Two battery packs of 12.5 kg stand side by side in a drone, and one hand-turned part between them must keep both from lifting out. It turns on an upright 8 mm shoulder screw, 6 mm long under its head, which also holds a 0.5 mm washer. From that axis the packs' near sides are 17.5 mm away, and their tops are rounded at the edge and flat from 25.5 mm outward, level with the screw's seat. Two sprung balls of 4.5 mm, on opposite sides at 10 mm radius, press up from below and must hold it shut and open. A quarter turn frees both packs. If the craft rolls over, each pack hangs on it with 123 N. It is used many times a day, in rain and with gloves. 300 are needed a year.

A plain bar does the job: long enough to lap over both packs, and narrow enough to lie between them when turned. At 84 mm long it reaches 42 mm from the axis, 16.5 mm onto each flat top. At 28 mm wide it clears the packs by 3.5 mm a side when open.

Four 3.5 mm holes, a quarter turn apart at 10 mm radius, catch the balls in both positions. They also make the middle the weak section: 28 - 8.2 - 7 = 12.8 mm of metal. With 123 N at the tip, 5 mm thickness gives about 97 MPa. At 3 mm it would be 270 MPa, and a pack that tilts onto the tip would bend the bar for good. With the washer, 5 mm leaves 0.5 mm of play under the screw's head.

The bar is laser-cut from 304 stainless, which needs no coating for the balls to wear through. Its round ends leave no corners for gloves to catch. The ball holes are drilled in a jig, so that they have clean edges.

The model, in CadQuery:

```python
"""Battery latch."""

import cadquery as cq

BATTERY_LATCH = (84, 28, 5)
LATCH_SHOULDER = (8, 6)
DETENT_R = 10
DETENT_D = 3.5

length, width, t = BATTERY_LATCH
result = (
    cq.Workplane("XY")
    .slot2D(length, width, 90)
    .extrude(t)
    .faces(">Z")
    .workplane()
    .hole(LATCH_SHOULDER[0] + 0.2)
    .faces(">Z")
    .workplane()
    .polarArray(DETENT_R, 0, 360, 4)
    .hole(DETENT_D)
)
```
